Inside a compressed-air socket, a sliding valve needs a bearing and a seat. Take the end face of the front housing as datum. That housing has a 16 mm bore ahead of the datum; behind it the rear housing has a 19.3 mm bore for 0.8 mm, then a 16 mm one. The part is gripped between the two housing faces and seals the rear bore with a 14 x 1 mm O-ring.

The valve stem is 11.1 mm, with an 8.5 x 1.5 mm O-ring in an 8.6 mm groove. Its hexagon head, 14.8 mm over the corners and 13 mm over the flats, must stop 3.4 mm behind the datum. A 9.5 x 1.5 mm O-ring in a 9.7 mm groove lies against the head's front and must seal there. A spring, 13.3 mm inside and 15.1 mm outside, surrounds the front portion and rests on the part 1.8 mm ahead of the datum, and a ring stops against the front end, 8.7 mm ahead of the datum, with up to 200 N. The plug that opens the valve has an 11 mm nose, which enters the part's front end by up to 3 mm. Air reaches 1.5 MPa; 50,000 a year.

The seat must be true to the bore, so both are cut in one chucking from brass bar, which also makes a good bearing for the stem.

- The 11.2 mm bore squeezes the stem O-ring by 13%, low enough to slide easily.
- At the back the bore opens in a 45° cone to 13.8 mm. The head's corners land on the flat rim outside it, so metal sets the stop and the seat O-ring is squeezed 24%.
- A 15.9 mm spigot, 1.8 mm long, centres the part in the front housing. A 17.7 x 0.8 mm flange is the clamped portion.
- The 15.8 mm tail has a groove 14.4 mm across and 1.3 mm wide, which gives the 14 x 1 mm O-ring 20% squeeze in the 16 mm bore.
- The front barrel is 12.8 mm outside, clear of the spring, and its end is the ring's stop.

Overall length is 12.1 mm.

The model, in OpenSCAD:

```openscad
// Guide. The poppet's bearing and seat.
//
// Drawn along z from its front end to its back, so the datum, the front housing's end face, is at z = 8.7.
// A name that ends in _AT is a depth behind the socket's nose.

$fn = 96;

PLAY = 0.1;
EDGE = 0.2;
LEAD_L = 0.6;  // lead-in on the spigot
LEAD_ANGLE = 25;
PLUG_NOSE_D = 11;
PLUG_NOSE_L = 7;  // assumed, from its tip to its shoulder
PLUG_REACH = 12.5;  // assumed, from its tip to the middle of its groove
OVERTRAVEL = 1.2;  // room for a longer plug
FRONT_L = 24;
FRONT_BORE = 16;
FRONT_STEP = 7.7;
BALL_AT = 4.6;
VALVE_ROOM_D = 16;
RING_AT = 3.9;
RING_FLANGE_L = 0.8;
RING_CONE = 0.5;
GUIDE_D = 12.8;
GUIDE_FLANGE_D = 17.7;
GUIDE_FLANGE_L = 0.8;
SPIGOT_D = FRONT_BORE - PLAY;  // centres the guide on the plug bore
SPIGOT_L = 1.8;
TAIL_L = 2.6;
TAIL_LAND = 0.5;
TAIL_GROOVE_D = 14.4;  // the valve room squeezes the body O-ring by 20%
TAIL_GROOVE_W = 1.3;
SEAT_D = 13.8;  // a 45 degree cone, which squeezes the seat O-ring by 24% as the poppet's head meets the guide
RING_BORE = PLUG_NOSE_D + 2 * PLAY;
RING_L = FRONT_STEP - RING_AT + RING_FLANGE_L;
RING_LATCHED = BALL_AT + PLUG_REACH - PLUG_NOSE_L - PLAY - RING_CONE - RING_AT;  // as far as a latched plug pushes it
RING_TRAVEL = RING_LATCHED + OVERTRAVEL;
GUIDE_AT = RING_AT + RING_L + RING_TRAVEL;
TAIL_AT = FRONT_L + GUIDE_FLANGE_L;
SEAT_AT = TAIL_AT + TAIL_L;
GUIDE_L = SEAT_AT - GUIDE_AT;
TAIL_D = VALVE_ROOM_D - 2 * PLAY;
TAIL_GROOVE_FROM = TAIL_AT + TAIL_LAND - GUIDE_AT;
LEAD_D = 2 * LEAD_L * tan(LEAD_ANGLE);

// Sketches the outline of a turned piece from [diameter, z] corners.
module half_section(corners) {
    polygon([for (c = corners) [c[0] / 2, c[1]]]);
}

spigot = FRONT_L - SPIGOT_L - GUIDE_AT;
flange = FRONT_L - GUIDE_AT;
tail = TAIL_AT - GUIDE_AT;
groove_end = TAIL_GROOVE_FROM + TAIL_GROOVE_W;

module guide() {
    rotate_extrude()
        half_section([
            [RING_BORE, EDGE], [RING_BORE + 2 * EDGE, 0],
            [GUIDE_D - 2 * EDGE, 0], [GUIDE_D, EDGE],
            [GUIDE_D, spigot], [SPIGOT_D - LEAD_D, spigot],
            [SPIGOT_D, spigot + LEAD_L], [SPIGOT_D, flange], [GUIDE_FLANGE_D, flange],
            [GUIDE_FLANGE_D, tail], [TAIL_D, tail],
            [TAIL_D, TAIL_GROOVE_FROM], [TAIL_GROOVE_D, TAIL_GROOVE_FROM],
            [TAIL_GROOVE_D, groove_end], [TAIL_D, groove_end],
            [TAIL_D, GUIDE_L], [SEAT_D, GUIDE_L],
            [RING_BORE, GUIDE_L - (SEAT_D - RING_BORE) / 2]
        ]);
}

guide();
```
